Each folding arm of a spraying drone turns on one removable pin, 800 a year in all. The pin passes through a fork 34 mm wide overall, with 8 mm reamed holes in cheeks 8.9 mm thick, and through a bronze-bushed lug 16 mm wide between them; at full thrust the lug pulls on it with 6.8 kN. It goes in from one side, is kept in by a DIN 6799 size 6 clip on the other, and lives outdoors in dust and spray.

The bores fix the diameter at 8 mm, so the load decides the steel. Shear is mild: 6.8 kN over two sections makes 68 MPa. Bending is not. With the pressure spread evenly over cheeks and lug, the moment is 3.4 kN × 8.55 mm = 29 N m, or about 590 MPa in a 7.96 mm pin. Ordinary stainless would yield, so I take quenched and tempered 42CrMo4 bar.

The shape is all turning. A head 12 mm across and 2.5 mm thick stops the pin on one cheek. The clip's groove starts 34.2 mm below the head, which leaves 0.2 mm of end play over the fork, and it lies outside the loaded length. The tip is tapered to find the holes. Zinc plating keeps rust off, but 5 µm is a thickness for indoors, so I ask for 12 µm, passivated. The drawn sizes hold after plating: the shank is turned 0.024 mm under its 7.96 mm, and the fit stays open. At 1100 MPa or more, this steel can crack under load from the hydrogen that plating leaves in it, so the pins are baked at 190 to 220 °C for at least 12 hours, starting within four hours of plating, and passivated only then.

The model, in FreeCAD:

```python
"""Hinge pin."""

import FreeCAD as App
import Part
from FreeCAD import Vector

PIN_D = 8
FORK_W = 34


def turned(points):
    """A solid of revolution about Z from (radius, z) points."""
    corners = [Vector(x, 0, z) for x, z in points]
    face = Part.Face(Part.makePolygon(corners + corners[:1]))
    return face.revolve(Vector(0, 0, 0), Vector(0, 0, 1), 360)


PIN_GROOVE = -FORK_W - 0.2
PIN_PROFILE = [(0, 2.5), (5.5, 2.5), (6, 2), (6, 0), (PIN_D / 2 - 0.02, 0), (PIN_D / 2 - 0.02, -37), (3.4, -37.6), (0, -37.6)]

pin = turned(PIN_PROFILE)
groove = turned([(3, PIN_GROOVE), (5, PIN_GROOVE), (5, PIN_GROOVE - 0.75), (3, PIN_GROOVE - 0.75)])  # groove for DIN 6799 6

result = pin.cut(groove)
Part.show(result)
```
